A steel hold-down bar runs over a row of battery cells, and the lower edges of its two flanges, each 2 mm thick and 584 mm long, end only 1.4 mm above the cells' tops. Each edge needs a cover that insulates it from the cells and softly stops a 5.4 kg cell that jolts upward while the box is carried. The flange is straight for 8 mm above its edge, and a foam strip runs along its inner side at 2 mm distance; cells reach 55 °C, the box stays in dry rooms, and 12,000 covers are needed a year.

A U-shaped rubber profile covers the edge and both sides of the flange with one piece. It is extruded EPDM, sawn to the flange's 584 mm. EPDM insulates, stays elastic at 55 °C and needs no mould of its own length.

The groove is 2 mm wide, to match the flange, and 5.3 mm deep, within the 8 mm that are straight. Adhesive holds it, because a plain groove without teeth could be pushed off by handling.

The walls are 1.5 mm thick, which makes the profile 5 mm wide and leaves 0.5 mm to the foam strip. Under the steel the rubber is 1.7 mm thick. The gap to the cells is 1.4 mm, so the rubber is nominally squeezed by 0.3 mm and a cell has no free travel in which to gain speed. The outer corners are rounded by 1 mm.

CAD program (OpenSCAD, mm):

```openscad
// Bar edging. Rubber U-profile on a bar's edge; it insulates the cells' tops and stops them from rising.

$fn = 96;

MEDIUM = 2;
SHEET_R = 1;
BAR_T = MEDIUM;
BAR_FLANGE_L = 584;
EDGING_W = 5;
EDGING_H = 7;
EDGING_BASE = 1.7;

// A rectangle between two pairs of bounds.
module patch(u0, u1, v0, v1, r = 0) {
    translate([u0 + r, v0 + r])
        offset(r = r)
            square([u1 - u0 - 2 * r, v1 - v0 - 2 * r]);
}

rotate([90, 0, 0])
    linear_extrude(height = BAR_FLANGE_L, center = true)
        difference() {
            patch(-EDGING_W / 2, EDGING_W / 2, -EDGING_BASE, EDGING_H - EDGING_BASE, SHEET_R);
            patch(-BAR_T / 2, BAR_T / 2, 0, EDGING_H);
        }
```
